An incubator's case is closed from above by a removable cover, on which a second cabinet may stand. The chamber is serviced through the opening beneath, so the cover must come off from behind with few screws.

Datum: centreline x, case front y, top of the side walls' flanges z.

- Case outline 644 x 660 mm.
- Keyholes in the flanges at x ±308: seats at y 110 and 550, entries 8 mm further back.
- Two rails, 44 mm wide, run under the cover at y 50 and 610 and lead load into the walls.
- Feet of the upper cabinet, 47 mm across, at x ±287 on those lines: up to 450 N each.
- The rear cover's lip, 1.2 mm thick, lies on the case's rear face, with M4 threads at x -200, 0 and 200, z -11.8.
- Threads for stacking brackets at x ±305 on the rear face stay free.
- Wiped with 70% ethanol; up to 70 °C.

1,000 are needed each year.

Quick removal and a heavy neighbour on top decide this cover. The rails do the bending, so the sheet only has to pass the feet's pressure down: 450 N over a 47 mm disc is 0.26 MPa. Powder-coated DC01 of 1.21 mm is ample for that; it is laser cut and folded, and coated once the rails are welded on.

Four 5.4 mm holes take flush keyhole pins. The cover is set down 8 mm too far back and slid forward, so the pins hold the front and sides without a visible screw.

Only the rear edge is folded. Its flap hangs 19 mm below the flanges, and its inner face stands 1.2 mm behind the case, so it slides over the rear cover's lip. Three M4 screws through the flap then stop the cover from sliding back. The flap is 555 mm wide and ends at x ±277.5, well short of the bracket threads at ±305.

The rest is one flat 644 x 660 mm sheet, easy to wipe.

CAD program (build123d, mm):

```python
"""Top cover. Its flange laps over the rear cover's lip, so that it comes off by three screws."""

from itertools import pairwise
from build123d import *

T = 1.21
M4 = 4.5
W = 644
D = 660
H = 870
RIM, LAP = H - T, 24  # height of the side walls' flanges above the case's underside; how far the fold's strip runs into the flat sheet, as one metal
SILL_W = 555
BOX_W = 592
BOX_H = 740
BOX_Z = 475
BOX_SCREWS = [(x * (BOX_W / 2 + 12), z) for x in (-1, 1) for z in (-300, 300)] + [(x, BOX_H / 2 + 12) for x in (-200, 0, 200)] + [(0, -BOX_H / 2 - 12)]
TOP_PINS = [(x, y) for x in (-308, 308) for y in (110, 550)]
TOP_PIN = 5.4
TRAY_Z = 300
TRAY_SCREWS = [(x, z) for x in (-286, 286) for z in (-110, 110)]


def rear(x, z, y=D):
    return Plane((x, y, z), (-1, 0, 0), (0, 1, 0)).location


BOX_AT = rear(0, BOX_Z)
TRAY_AT = rear(0, TRAY_Z)
REAR_SCREWS = [BOX_AT * Pos(p) for p in BOX_SCREWS] + [TRAY_AT * Pos(p) for p in TRAY_SCREWS]
TOP_SCREWS = REAR_SCREWS[4:7]


def block(x, y, z, mode=Mode.ADD):
    with Locations((x[0], y[0], z[0])):
        Box(x[1] - x[0], y[1] - y[0], z[1] - z[0], align=Align.MIN, mode=mode)


def mid(length):
    return -length / 2, length / 2


def holes(places, d, depth=4):
    with Locations(*places):
        Cylinder(d / 2, 2 * depth, mode=Mode.SUBTRACT)


def bent(plane, points, t, span, r=None):
    """A bent strip: points follow one face, the metal lies to their left, and span runs along the plane's axis."""
    r, way, face = r or t, sum(plane.z_dir), [Vector(p) for p in points]
    left = [(b - a).normalized().rotate(Axis.Z, 90) for a, b in pairwise(face)]
    back = [p + (m + n) * (t / (1 + m.dot(n))) for p, m, n in zip(face, [left[0], *left], [*left, left[-1]])]
    with BuildPart() as strip:
        with BuildSketch(plane.offset(way * span[0])) as section:
            Polygon(*face, *back[::-1], align=None)
            for p, q, (m, n) in zip(face[1:], back[1:], pairwise(left)):
                for corner, radius in zip((p, q), (r + t, r) if m.cross(n).Z > 0 else (r, r + t)):
                    fillet(section.vertices().sort_by_distance(corner)[0], radius)
        extrude(amount=way * (span[1] - span[0]))
    return strip.part


with BuildPart() as p:
    block(mid(W), (0, D), (0, T))
    add(bent(Plane.YZ, [(D + 2 * T, -19), (D + 2 * T, T), (D - LAP, T)], T, mid(SILL_W)))
    holes(TOP_PINS, TOP_PIN)
    with Locations((0, 0, -RIM)):
        holes(TOP_SCREWS, M4)

result = p.part
```
